The connector plate at the back of a robot's cast base has to keep paint mist and splashes out to IP54, and this part seals it. The plate is 3 mm steel, 270 × 100 mm with 10 mm corners, and covers an opening of 232 × 74 mm with 12 mm corners; four M5 screws stand on a rectangle of 252 × 76 mm, and all three share one centre. The plate comes off now and then for a battery change, the casting's face is milled, and 1,500 are needed a year.

Four screws on a 3 mm plate cannot squeeze solid rubber evenly over 252 mm. Even a soft NBR sheet takes about 0.3 MPa to go from 1.2 to 1.0 mm, which is 4 N per mm of the 13 mm band, and the plate already bows 0.2 mm between the screws under 0.09 N/mm. Such a gasket is pressed only near the screws, the joint stands open in the middle of the long sides, and IP54 is missed.

So the seal is closed-cell NBR sponge, 2 mm thick and pressed to about 1 mm, and it has holes for two more M5 screws, in the middle of the long sides, 43.5 mm above and below the centre. At about 0.15 MPa, or 2 N/mm, the sponge then bows the plate by only some 0.1 mm, and is still pressed by 0.9 mm where the plate bows most. The plate's designer is asked for two 5.5 mm holes at these places, and the casting's designer for two M5 threads as deep as the other four; the seal needs both.

Nothing hard stops the screws, so each is turned 1¼ turns past the first touch of its head on the plate, which is 1 mm on a thread of 0.8 mm pitch. Thread locker holds it there. The count is right only for a fresh sponge: one that has been pressed for years stays thinner and would be crushed, so each battery change gets a new seal.

It is a flat frame with the plate's outline and the opening's window, 19 mm wide at the ends and 13 mm along the long sides. Wide bands stay put while the plate is put back.

The screw holes are 5.5 mm and lie inside the frame. The four at the corners have at least 6 mm of sponge to the outer edge and more to the window, and the two in the long sides have 3.75 mm on either side, so the seal runs unbroken inside every screw. A steel-rule die cuts outline, window and holes in one stroke.

The part in build123d (millimetres):

```python
"""Base gasket, flat on z = 0. The centre that it shares with plate and screws lies at (0, 64), as y counts from the underside of the base."""

import math
from build123d import *

GASKET = 1  # closed-cell NBR sponge, as pressed
GASKET_SQUEEZE = 1
CLEARANCE = {3: 3.4, 4: 4.5, 5: 5.5, 6: 6.6, 8: 9, 10: 11, 16: 18}


def polar(radius, angle, centre=(0, 0)):
    return centre[0] + radius * math.cos(math.radians(angle)), centre[1] + radius * math.sin(math.radians(angle))


def corners(u0, u1, v0, v1):
    return [(u1, v1), (u0, v1), (u0, v0), (u1, v0)]


def oblong(u0, u1, v0, v1, radius):
    return [(u, v, radius) for u, v in corners(u0 + radius, u1 - radius, v0 + radius, v1 - radius)]


PANEL = oblong(-135, 135, 14, 114, 10)
PANEL_WINDOW = oblong(-116, 116, 27, 101, 12)
PANEL_SCREWS = [*corners(-126, 126, 26, 102), (0, 20.5), (0, 107.5)]  # the last two keep the plate from bowing along its long sides


def tangents(outline):
    """For each circle of an outline: where the line meets it, the middle of its arc, and where the line leaves it."""
    normals = []
    for (u0, v0, r0), (u1, v1, r1) in zip(outline, outline[1:] + outline[:1]):
        normals.append(math.degrees(math.atan2(v1 - v0, u1 - u0) - math.acos((r0 - r1) / math.hypot(u1 - u0, v1 - v0))))
    arcs = []
    for (u, v, r), meets, leaves in zip(outline, normals[-1:] + normals, normals):
        sweep = (leaves - meets) % 360 if r > 0 else -((meets - leaves) % 360)
        arcs.append([polar(r, meets + sweep * share, (u, v)) for share in (0, 0.5, 1)])
    return arcs


def contour(outline, plane=Plane.XY):
    """The face inside an outline."""
    arcs, edges = tangents(outline), []
    for arc, following in zip(arcs, arcs[1:] + arcs[:1]):
        edges += [Edge.make_three_point_arc(*arc), Edge.make_line(arc[2], following[0])]
    return plane * Face(Wire(edges))


def pierce(spots, d, plane=Plane.XY):
    """Through holes."""
    with Locations(plane):
        with Locations(*spots):
            Cylinder(d / 2, 1000, mode=Mode.SUBTRACT)


outline = PANEL
window = PANEL_WINDOW
screws = PANEL_SCREWS
size = 5

with BuildPart() as sheet:
    extrude(contour(outline), GASKET + GASKET_SQUEEZE)
    extrude(contour(window), GASKET + GASKET_SQUEEZE, mode=Mode.SUBTRACT)
    pierce(screws, CLEARANCE[size])

result = sheet.part
```
